Two of these run along the floor frame of a massage chair, 230 mm either side of its middle, and we need 6,000 a year. Measured from the front end, each takes cross members at 132, 293, 723 and 999 mm, a short side arm at 632, pivot brackets with a foot 29 mm wide on top at 170 and 670, floor pads below at 38 and 964 (two M5 screws each, 36 mm apart), and 3.9 mm cover screws that pass sideways at 78, 488 and 973. In a dry room it bears 1,350 N of weight anywhere between the pads, while the recline drive adds 1,800 N down at 293 mm and the same up at 670.

The rail is a beam on two pads with much welded to it, so I use S235 box tube, 30 × 40 × 2.5 mm, standing on edge and sawn to 1,014 mm. The 30 mm top holds the brackets' 29 mm feet.

For a safe bound I put both downward loads at 293 mm and ignore the upward one: 3,150 × 255 × 671 / 926 = 582,000 N mm. Over a section modulus of 3,300 mm³ that is 176 MPa, under the 235 MPa yield.

The cover screws get 4.5 mm holes through both side walls at mid-height, where bending stress is least. Four 7 mm holes in the bottom wall take M5 rivet nuts, because a 2.5 mm wall is thin for a tapped M5. Everything is drilled in one jig before welding, then powder coated with the frame.

The model, in OpenSCAD:

```openscad
// Base rail.

$fn = 96;

SIDES = [-1, 1];
BASE_TUBE = [30, 40, 2.5];
TUBE_CORNER = 4;
RIVET_NUT = [7, 11.9];
BASE_X = [392, 1406];
FLOOR_PAD_X = [430, 1356];
PAD_SCREW = 18;
BASE_COVER_SCREWS = [470, 880, 1365];  // along the chair, like BASE_X and FLOOR_PAD_X; the rail is drawn with its front end at x = 0

eps = 1;

module rounded_rectangle(w, h, r) {
    offset(r = r)
        square([w - 2 * r, h - 2 * r], center = true);
}

// Box stock: [w, h, wall]
module section(size) {
    w = size[0];
    h = size[1];
    wall = size[2];
    difference() {
        rounded_rectangle(w, h, TUBE_CORNER);
        rounded_rectangle(w - 2 * wall, h - 2 * wall, TUBE_CORNER - wall);
    }
}

// A length of stock along x.
module sawn(size, length) {
    rotate([90, 0, 90])
        linear_extrude(length)
            section(size);
}

module base_rail() {
    w = BASE_TUBE[0];
    h = BASE_TUBE[1];
    wall = BASE_TUBE[2];

    difference() {
        sawn(BASE_TUBE, BASE_X[1] - BASE_X[0]);

        for (x = BASE_COVER_SCREWS)
            translate([x - BASE_X[0], 0, 0])
                rotate([-90, 0, 0])
                    cylinder(d = 4.5, h = w + 2 * eps, center = true);

        for (x = FLOOR_PAD_X, side = SIDES)
            translate([x + side * PAD_SCREW - BASE_X[0], 0, -h / 2 - eps])
                cylinder(d = RIVET_NUT[0], h = wall + 2 * eps);
    }
}

base_rail();
```
